Two worm gearmotors in a robot each drive a belt pulley that must slip at 2 N m. Design the core that carries the slip clutch on the motor's shaft.

- Shaft: 8 mm, D-shaped (flat 3 from the axis), 24 long; the flat starts 2 mm from the gearbox.
- Steel pulley, 15 long, plain bore 12; it turns on the core when slipping.
- A dry lining on each side of it, 18 x 12.2 x 0.8. The first needs a face that turns with the core.
- Then a 2 mm washer that must not turn on the core, a disc spring (bore 12.2, 1.25 high when fitted, 445 N) and a KM 1 lock nut, M12 x 1, 4 thick.
- In one place the first lining starts 2.7 mm from the gearbox; the space between lies inside a 26.5 mm hole in which the motor slides 2.5 mm.
- Ten a year.

The pulley is steel and rubs on the core at every slip, so the core is brass, turned from C360 bar. Friction face, barrel and thread come from one chucking, so the linings lie square to the thread that loads them.

A flange 23 across and 2.2 thick backs the first lining, leaves 0.5 mm to the gearbox and still passes the 26.5 mm hole at either end of the motor's slide. The barrel is 11.96, a running fit in the pulley, and carries the M12 x 1 thread at its far end. Linings, pulley, washer, spring and nut stack up to 23.85 mm, and the barrel is 24.3 long.

A broached D-bore takes the torque. Its first 2 mm at the flange are round, 8.2 across, because the shaft has no flat yet so close to the gearbox. Retaining compound in the bore keeps the core from sliding along the shaft.

A flat on the barrel, 5.2 from the axis, keeps the washer from turning, so a slipping pulley can't undo the nut. It lies on the same side as the bore's flat, which leaves 2.2 mm of wall.

CAD program (CadQuery, mm):

```python
"""Clutch sleeve. Z runs from the pulley's middle toward the nut; the flange begins at z = -10.5, and a gearbox next to it lies at z = -11."""

import math
import cadquery as cq

LARGE_SHAFT = 8
LARGE_FLAT = 3
LEAD_IN = 0.4  # chamfer at the barrel's threaded end
SLIP = 0.04  # play of a turned slip fit, off the shaft
LARGE_D_HOLE = (LARGE_SHAFT + SLIP, LARGE_FLAT + SLIP / 2)
CLUTCH_D, CLUTCH_FLAT, CLUTCH_FLANGE, CLUTCH_END, CLUTCH_PULLEY = 12, 5.2, (23, 2.2), 16, 15
CLUTCH_LINING = (12.2, 18, 0.8)


def d_hole(d, at, z0, z1):
    r = d / 2
    y = math.sqrt(r**2 - at**2)
    return (
        cq.Workplane("XY", origin=(0, 0, z0))
        .moveTo(at, -y)
        .lineTo(at, y)
        .threePointArc((-r, 0), (at, -y))
        .close()
        .extrude(z1 - z0)
    )


CLUTCH_FACE = CLUTCH_PULLEY / 2 + CLUTCH_LINING[2]
CLUTCH_FROM = -CLUTCH_FACE - CLUTCH_FLANGE[1]
CLUTCH_BARREL = CLUTCH_D - SLIP
CLUTCH_FLAT_FROM, CLUTCH_MOUTH = CLUTCH_PULLEY / 2, (LARGE_SHAFT + 0.2, 2)

mouth = cq.Workplane("XY", origin=(0, 0, CLUTCH_FROM)).circle(CLUTCH_MOUTH[0] / 2).extrude(CLUTCH_MOUTH[1])
flat = cq.Workplane("XY").box(5, 12, CLUTCH_END - CLUTCH_FLAT_FROM, centered=(False, True, False)).translate((CLUTCH_FLAT, 0, CLUTCH_FLAT_FROM))

sleeve = (
    cq.Workplane("XY", origin=(0, 0, CLUTCH_FROM))
    .circle(CLUTCH_FLANGE[0] / 2)
    .extrude(CLUTCH_FLANGE[1])
    .faces(">Z")
    .workplane()
    .circle(CLUTCH_BARREL / 2)
    .extrude(CLUTCH_END + CLUTCH_FACE)
    .faces(">Z")
    .edges()
    .chamfer(LEAD_IN)
    .cut(d_hole(*LARGE_D_HOLE, CLUTCH_FROM, CLUTCH_END))
    .cut(mouth)
    .cut(flat)
)

result = sleeve
```
